Several of our 2 mm sheet covers need a strong M5 thread standing off a wall. One small piece should serve two jobs, six times in each machine, so 600 a year.

Job one: it carries a rubber door bumper on an M5 stud 8 mm long. The bumper's axis is parallel to the wall and 17 mm from it. A slammed door puts up to 1 kN along that axis.

Job two: it takes the M5 screw of a removable side panel, also 17 mm from the wall, with the panel lying flat against it.

The piece is fixed permanently to the wall, from one side, before painting. It may stand out 32 mm at most, because the door's edge passes there, and be 70 mm long.

The bumper's force bends the tab about its joint with the wall: 1 kN × 17 mm = 17 N m. A 60 mm long root in 6 mm plate has a section modulus of 60 × 6² / 6 = 360 mm³, so the stress is 47 MPa, well inside S235. The long edge also spreads the load over the thin sheet, and gives a weld of useful length.

Six millimetres is enough for seven turns of M5 thread, so no nut is needed.

The tab is a laser-cut rectangle, 60 × 30 mm, with its thread in the middle of its length, 17 mm from the welded edge. The two outer corners are rounded to 5 mm. It has no handed features, so it serves both jobs, and is powder coated with its cover.

CAD program (OpenSCAD, mm):

```openscad
// Screw tab. Welded on by its long edge.

$fn = 96;

TAB_T = 6;
TAB_HOLE = 17;
TAB_W = 60;
TAB_H = 30;
TAB_R = 5;
HOLE_D = 5;

module outline() {
    hull() {
        translate([-TAB_W / 2, 0])
            square([TAB_W, TAB_H - TAB_R]);
        for (x = [-1, 1])
            translate([x * (TAB_W / 2 - TAB_R), TAB_H - TAB_R])
                circle(r = TAB_R);
    }
}

translate([0, TAB_T, 0])
    rotate([90, 0, 0])
        linear_extrude(height = TAB_T)
            difference() {
                outline();
                translate([0, TAB_HOLE])
                    circle(d = HOLE_D);
            }
```
